A small worm drive is bolted to a wall, with its motor on the other side. This part closes the worm's housing and passes the worm's thrust to the wall. Datum: the wall's front face, on the worm's axis.

- Housing bore: 8 mm, open at the wall.
- In front of the part sits a 3 × 8 × 3.5 mm thrust ball bearing.
- The wall is 4 mm thick, with a 5 mm hole. The motor's own pilot fills 1 mm of that hole from behind.
- Housing and motor must share one axis.
- A 3 mm motor shaft turns through the middle at about 430 rpm and must not touch.
- Thrust: up to 450 N toward the wall.
- The worm has 0.1 mm of end play and no shims, so the bearing's distance from the wall must hold within 0.02 mm. Keep that distance under 2 mm.
- 1,800 a year.

The part has to centre, carry thrust and set a length, all about one axis. It is turned from 6061: spigot and seat in one chucking, so they run true, and the bearing's face in a second.

A disc 1.2 mm thick and 7.97 mm across lies in the housing bore. Its face toward the bearing is held to ±0.02 mm, since that length sets the worm's end play.

A 4.97 mm spigot enters the wall's hole by 2 mm. With the motor's 1 mm pilot from the other side, 1 mm stays free between them. Housing and motor are thus centred by the same hole.

The 3.2 mm bore leaves 0.1 mm round the shaft. The disc bears on the wall round the hole, on more than 20 mm², so 450 N presses with less than 23 MPa. Aluminium is ample for that.

The part in OpenSCAD (millimetres):

```openscad
// Bearing cap. Backs the thrust bearing; its spigot centres the unit on the motor's pilot hole.

$fn = 96;

BEARING_D = 8;
PILOT_D = 5;
CAP_BORE = 3.2;
CAP_SPIGOT = 2;
CAP_LENGTH = 1.2;
RUN = 0.03;
LEAD_IN = 0.3;

r = (BEARING_D - RUN) / 2;
pilot = (PILOT_D - RUN) / 2;
bore = CAP_BORE / 2;

// Half section (radius, z) about the Z axis
rotate_extrude()
    polygon([
        [bore, -CAP_SPIGOT],
        [pilot - LEAD_IN, -CAP_SPIGOT],
        [pilot, LEAD_IN - CAP_SPIGOT],
        [pilot, 0],
        [r, 0],
        [r, CAP_LENGTH - 0.2],
        [r - 0.2, CAP_LENGTH],
        [bore, CAP_LENGTH]
    ]);
```
